- Holds a stove door shut against its rope seal. Two per stove, 4,000 a year.
- Datum: the handle's axis, seen from the front with the latch shut.
- Turned by a 14.8 mm shank with two level flats 11 mm apart; the clamped stack allows 5 mm for this part.
- The opening's edge is 18 mm to the left at one door and 21 mm at the other. Shut, the part must reach at least 8 mm behind it; after a quarter turn clockwise it must be clear.
- One fixed post, 4 mm in radius, is centred 16 mm right and 16 mm up. It must stop the part at both ends of the turn.
- Pull at the tip: 50 N, sliding on an iron ramp, close to the fire.

A flat part that rubs on hot iron calls for stainless steel: 304 sheet, 5 mm thick, laser cut and tumbled to take off the sharp edges.

The nose reaches 31 mm, so it overlaps the nearer edge by 13 mm and the farther one by 10 mm. Turned upright, the body is 12 mm to either side of the axis and clears both.

The post's near sides lie 12 mm from the axis, above and to the right. So the upper edge is one straight line 12 mm from the axis. Shut, its tail, 21 mm long, meets the post from below; open, the nose end of the same edge meets it from the side.

The hole is 15.1 mm with flats 11.3 mm apart, an easy fit on the shank. The weakest section is beside it: 50 N x 25 mm on 12.7 x 5²/6 = 53 mm³ gives 24 MPa, low even for hot 304.

The part in CadQuery (millimetres):

```python
"""Latch tongue."""

import cadquery as cq

SHANK_HOLE = 15
SHANK_FLATS = 11
SHANK_BOSS_R = 12
TONGUE_L = 31
TONGUE_W = 12
TONGUE_T = 5
TONGUE_TAIL = 21


def keyed_hole():
    flats = cq.Workplane("XY").rect(2 * SHANK_HOLE, SHANK_FLATS + 0.3).extrude(TONGUE_T)
    return cq.Workplane("XY").circle(SHANK_HOLE / 2 + 0.05).extrude(TONGUE_T).intersect(flats)


def make_latch_tongue():
    """The straight upper edge meets the door's post with the tail when shut, and with the nose when open."""
    r, half = SHANK_BOSS_R, TONGUE_W / 2
    return (
        cq.Workplane("XY")
        .polyline([
            (-TONGUE_L, -half),
            (-r - 4, -half),
            (-half, -r),
            (half, -r),
            (TONGUE_TAIL, 0),
            (TONGUE_TAIL, r),
            (1 - TONGUE_TAIL, r),
            (-TONGUE_L, half),
        ])
        .close()
        .extrude(TONGUE_T)
        .edges("|Z")
        .fillet(4)
        .cut(keyed_hole())
    )


result = make_latch_tongue()
```
